A bench chiller blows warm air out through an opening in its left side. This part closes the opening and carries the drain fitting. 400 a year.

Sizes are from the opening's middle, the wall's outer face and the bench.
- Opening: 304 mm wide, top edge at 295 mm, open below.
- Above it, a ledge has two slots, 17 × 1.6 mm, 110 mm either side of the middle and 11 mm behind the face.
- The chassis base has its underside at 16 mm and its side 7 mm behind the face. Two captive M4 nuts open downward in it, at ±110 mm and 18 mm behind the face.
- Drain fitting: 57 mm right of the middle seen from outside, 59 mm up. Its 16 mm shank has a flat 7 mm below the axis; its flange is 24 mm across and its inner washer 26 mm.
- The drain cap is tightened by hand.
- At least 250 cm² open to air; no entry for a 12 mm test finger.
- Any metal must be earthed through the base.
- Removable for service from the side.

The part needs many equal holes and a stiff edge, so I laser cut it from 1 mm steel, fold it and powder coat it. The vents are 9.5 mm square at 12.8 mm pitch. They stop the test finger and leave 3.3 mm webs. There are 375, giving 338 cm².

The face is 303 mm wide, 0.5 mm clear of the opening each side. Its edges fold back 6.5 mm, which stiffens the pan and stays 0.5 mm off the base.

Two 16 mm tabs rise through the slots. A 27 mm sole runs under the base, with two 4.8 mm holes for bolts. Remove the bolts, lower the grille 8 mm and it comes away with the drain fitting in it. The sole stays bare of powder where it touches the base, for the earth.

Vents are left out round the drain, so its flange and washer bear on solid sheet. The hole is 16.3 mm with a flat below, which takes the torque of the cap.

The part in FreeCAD (millimetres):

```python
"""Left grille."""

import math

import FreeCAD as App
import Part
from FreeCAD import Vector

X, Y, Z = Vector(1, 0, 0), Vector(0, 1, 0), Vector(0, 0, 1)
SIDES = (-1, 1)
T, CHASSIS_T = 1, 1.5  # panels and chassis, each bent to an inside radius of its thickness
FOOT_H = 15
SEAM = 0.5
SOLE = 27
SIDE_Y, SIDE_W, SIDE_TOP = 260, 304, 295  # opening for a side grille
GRILLE_RIM, TAB_IN, TAB_W, TAB_H = 6.5, 11, 16, 7
SIDE_FIX = 110
SOLE_SCREW = 18
VENT = 9.5
VENT_PITCH = 12.8
SIDE_VENT_Z = 159
SIDE_BORDER = [".#.###############.#.", "#####################", ".###################."]
RIGHT_VENTS = [*SIDE_BORDER, *["#" * 21] * 13, *SIDE_BORDER[::-1]]
LEFT_VENTS = [*RIGHT_VENTS[:15], "##############..#####", ".############....###.", "#############....####", ".#.###########..##.#."]
TAP_CLEAR = 4.8
BASE_Z = FOOT_H + T
FLOOR_Z = BASE_Z + CHASSIS_T
SHANK_D = 16
SHANK_FLAT, SHANK_PLAY = 7, 0.15  # a flat on the drain's shank and its hole keeps the fitting from turning
DRAIN_Y = 203
DRAIN_Z = 59


def folded(points, way, length, t=T):
    """Sheet bent at each corner of a line through its middle, and run out along way.

    The corners are square and all turn the same way.
    """
    points = [Vector(*p) for p in points]
    dirs = [(q - p).normalize() for p, q in zip(points, points[1:])]
    radius = 1.5 * t
    chains, starts, ends = [], [], []
    for r in (radius - t / 2, radius + t / 2):  # inside and outside of the bends
        last = points[0] - dirs[1] * (r - radius)
        starts.append(last)
        chain = []
        for p, a, b in zip(points[1:], dirs, dirs[1:]):
            centre = p + (b - a) * radius
            start, end = centre - b * r, centre + a * r
            middle = centre + (a - b).normalize() * r
            chain.append(Part.LineSegment(last, start).toShape())
            chain.append(Part.Arc(start, middle, end).toShape())
            last = end
        ends.append(points[-1] + dirs[-2] * (r - radius))
        chain.append(Part.LineSegment(last, ends[-1]).toShape())
        chains.append(chain)
    inside, outside = chains
    first, final = Part.LineSegment(*starts).toShape(), Part.LineSegment(*ends).toShape()
    profile = Part.Face(Part.Wire([*inside, final, *outside[::-1], first]))
    return profile.extrude(way * length)


def pierce(sheet, places, d, reach=3):
    """Round holes through the sheet at each place."""
    return sheet.cut([Part.makeCylinder(d / 2, 2 * reach, Vector(*p) - Z * reach) for p in places])


def shank_hole(x, z):
    """The hole for the drain; its flat lies toward -z."""
    r, flat = SHANK_D / 2 + SHANK_PLAY, SHANK_FLAT + SHANK_PLAY
    w = math.sqrt(r**2 - flat**2)
    a, b = Vector(x - w, -3, z - flat), Vector(x + w, -3, z - flat)
    arc = Part.Arc(a, Vector(x, -3, z + r), b).toShape()
    chord = Part.LineSegment(b, a).toShape()
    return Part.Face(Part.Wire([arc, chord])).extrude(Y * 6)


def vents(rows, z):
    """Middles of the square vents, as (across, up)."""
    return [((c - (len(row) - 1) / 2) * VENT_PITCH, z - (r - (len(rows) - 1) / 2) * VENT_PITCH)
            for r, row in enumerate(rows) for c, mark in enumerate(row) if mark == "#"]


def make_grille(width, top, fix, holes, sole):
    """A shallow pan with its face on y = 0 and two tabs that hook in above."""
    half, y, low, high = width / 2 - SEAM, T / 2, FOOT_H + T / 2, top - SEAM - T / 2
    pan = folded([(2 * T - half, *p) for p in ((sole, low), (y, low), (y, high), (GRILLE_RIM, high))], X, 2 * half - 4 * T)
    sheets = [folded([(s * (half - y), d, FLOOR_Z) for s, d in ((-1, GRILLE_RIM), (-1, y), (1, y), (1, GRILLE_RIM))], Z, high - 1.5 * T - FLOOR_Z)]
    for x in (-fix - TAB_W / 2, fix - TAB_W / 2):
        sheets.append(folded([(x, GRILLE_RIM, high), (x, TAB_IN, high), (x, TAB_IN, high + TAB_H)], X, TAB_W))
    grille = pan.fuse(sheets).removeSplitter()
    boxes = [Part.makeBox(VENT, 2 * T, VENT, Vector(u - VENT / 2, y - T, z - VENT / 2)) for u, z in holes]
    return grille.cut(Part.makeCompound(boxes))


def side_grille(rows):
    grille = make_grille(SIDE_W, SIDE_TOP, SIDE_FIX, vents(rows, SIDE_VENT_Z), SOLE)
    return pierce(grille, [(s * SIDE_FIX, SOLE_SCREW, FOOT_H) for s in SIDES], TAP_CLEAR)


grille = side_grille(LEFT_VENTS)
grille = grille.cut(shank_hole(SIDE_Y - DRAIN_Y, DRAIN_Z))

result = grille
Part.show(result)
```
